This is the housing between a robot's wrist and its rolling gripper; 60 a year, used in rain. Origin on the wrist axis z, with x toward the gripper.

Wrist side: a bearing's inner ring, bore 25, rests on the housing at z = 34. A 25 mm spigot comes through it to z = 32, with six M3 screws and three 3 mm dowels on an 18.5 mm circle. The fixed wrist plate starts at z = 32, with a 36 mm opening. The hand's cable enters on the axis.

Along x: a roll motor bolts on at −14 (25 boss, four M4 on a 32 circle). A 42 mm slip ring lies from −4 to 32; its plug faces −y and its locking groove −z, both at x = 12. Two bearings, 52 outside, fill 68 to 82. Covers 60 mm square close both ends, with M3 screws on 64 (rear) and 66.

Worst case: 5 kg at x = 290, and 26 N m about the wrist.

Bearing bore, motor face and wrist seat must stay true to each other, so the housing is one block of 6061-T6, milled on five sides. It is 60 mm square like its covers, 96 mm long, with corners of 10 mm radius that leave metal for the cover screws.

A 28 mm boss rises to z = 34 through the plate's opening and carries the bearing's inner ring alone. The dowels take the torque: 26 / (3 × 0.00925) = 940 N each, or about 62 MPa on 5 mm of aluminium.

From the front, the bore steps from 52 to 49 and 46 mm, so bearings and slip ring go in from one end. At the bearings 4 mm of wall remains. A 6 mm rear wall holds the motor.

A 20 mm port at −y gives access to the plug, with M3 threads for a hatch. An M4 thread at −z takes the locking screw. A 7 mm channel leads the motor's wires rearward.

The part in CadQuery (millimetres):

```python
"""Hand body."""

import math
import cadquery as cq

LEAD = 0.5  # lead-in of seats, spigots and shaft ends
TIGHT = 0.02  # interference of dowels
SNUG = 0.01  # interference of the bearings in their N7 bore
PITCH = {3: 0.5, 4: 0.7, 5: 0.8, 6: 1, 8: 1.25}
CLEARANCE = {3: 3.4, 4: 4.5, 5: 5.5, 6: 6.6, 8: 8.4}
PLATE_Z = (32, 55.5)
WRIST_PCD = 18.5
WRIST_MOTOR_PCD = 32
HAND_W = 60
HAND_X = (-14, 82)
HAND_EDGE = 10
SLIP_RING = (42, -4, 32)
HAND_HATCH_X = 12
HAND_LEAD, HAND_LEAD_W = (26.5, -63), 7  # radius and angle of the leads' channel


def polar(radius, angle):
    return radius * math.cos(math.radians(angle)), radius * math.sin(math.radians(angle))


def circle(pcd, count, start=0, centre=(0, 0)):
    return [(centre[0] + x, centre[1] + y) for x, y in (polar(pcd / 2, start + k * 360 / count) for k in range(count))]


def tapped(work, points, d, depth):
    """Blind threaded holes, drilled two pitches deeper."""
    return work.pushPoints(points).hole(d, depth).pushPoints(points).hole(d - PITCH[d], depth + 2 * PITCH[d])


HATCH_SCREWS = [(0, 17), (0, -17)]
WRIST_BEARING = (PLATE_Z[0] + 2, PLATE_Z[0] + 10)
PITCH_MOTOR_SCREWS = circle(WRIST_MOTOR_PCD, 4, 45)
WRIST_SCREWS = circle(WRIST_PCD, 6, 30)
WRIST_DOWELS = [polar(WRIST_PCD / 2, a) for a in (0, 120, 180)]
RETAINER_SCREWS, TAIL_SCREWS = circle(66, 4, 45), circle(64, 4, 45)
HAND_BORE, HAND_WALL, ROLL_BEARINGS = 46, 6, HAND_X[1] - 14

back = cq.Workplane(cq.Plane((HAND_X[0], 0, 0), (0, 0, 1), (-1, 0, 0)))
front = cq.Workplane(cq.Plane((HAND_X[1], 0, 0), (0, 0, -1), (1, 0, 0)))
wrist = cq.Workplane("XY", origin=(0, 0, PLATE_Z[0]))
# over the slip ring's plug
hatch = cq.Workplane(cq.Plane((HAND_HATCH_X, -HAND_W / 2, 0), (0, 0, 1), (0, -1, 0)))
# a screw here stands in a groove of the slip ring's stator
slip_ring_key = cq.Workplane(cq.Plane((HAND_HATCH_X, 0, -HAND_W / 2), (1, 0, 0), (0, 0, -1)))

body = (
    cq.Workplane("YZ", origin=(HAND_X[0], 0, 0))
    .rect(HAND_W, HAND_W)
    .extrude(HAND_X[1] - HAND_X[0])
    .edges("|X")
    .fillet(HAND_EDGE)
)

# the wrist's spigot, with its recess, screws and dowels
spigot = cq.Workplane("XY", origin=(0, 0, HAND_W / 2)).circle(28 / 2).extrude(WRIST_BEARING[0] - HAND_W / 2)
recess = wrist.circle(25 / 2).extrude(WRIST_BEARING[0] - PLATE_Z[0])
body = body.union(spigot).cut(recess)
body = tapped(body.copyWorkplane(wrist), WRIST_SCREWS, 3, 6.8)
body = (
    body.pushPoints(WRIST_DOWELS)
    .hole(3 - TIGHT, 5)
    .pushPoints(WRIST_DOWELS)
    .hole(3 - TIGHT - 0.2, 6)
    .pushPoints([(0, 0)])
    .hole(10, 14)
)

# the stepped bore along x
seat = (52 - SNUG) / 2  # two bearings 40 x 52 x 7
bore = (
    cq.Workplane("XY")
    .polyline(
        [
            (HAND_X[0], 0),
            (HAND_X[0], 25 / 2),
            (HAND_X[0] + HAND_WALL, 25 / 2),
            (HAND_X[0] + HAND_WALL, HAND_BORE / 2),
            (SLIP_RING[2] + 3, HAND_BORE / 2),
            (SLIP_RING[2] + 3, 49 / 2),
            (ROLL_BEARINGS, 49 / 2),
            (ROLL_BEARINGS, seat),
            (HAND_X[1] - LEAD, seat),
            (HAND_X[1], seat + LEAD),
            (HAND_X[1], 0),
        ]
    )
    .close()
    .revolve(360, (0, 0, 0), (1, 0, 0))
)
body = body.cut(bore)

# the pitch motor's screws and the leads' channel
inner, outer = 20, HAND_LEAD[0] + HAND_LEAD_W / 2
body = (
    body.copyWorkplane(back)
    .pushPoints(PITCH_MOTOR_SCREWS)
    .hole(CLEARANCE[4], HAND_WALL)
    .pushPoints([polar((inner + outer) / 2, HAND_LEAD[1])])
    .slot2D(outer - inner, HAND_LEAD_W, HAND_LEAD[1])
    .cutBlind(HAND_X[0] - HAND_HATCH_X - 2)
)

body = body.copyWorkplane(hatch).pushPoints([(0, 0)]).hole(20, 10).pushPoints(HATCH_SCREWS).hole(3, 8)
body = body.copyWorkplane(slip_ring_key).pushPoints([(0, 0)]).hole(4, 8)
body = tapped(body.copyWorkplane(front), RETAINER_SCREWS, 3, 7)
body = tapped(body.copyWorkplane(back), TAIL_SCREWS, 3, 7)

result = body
```
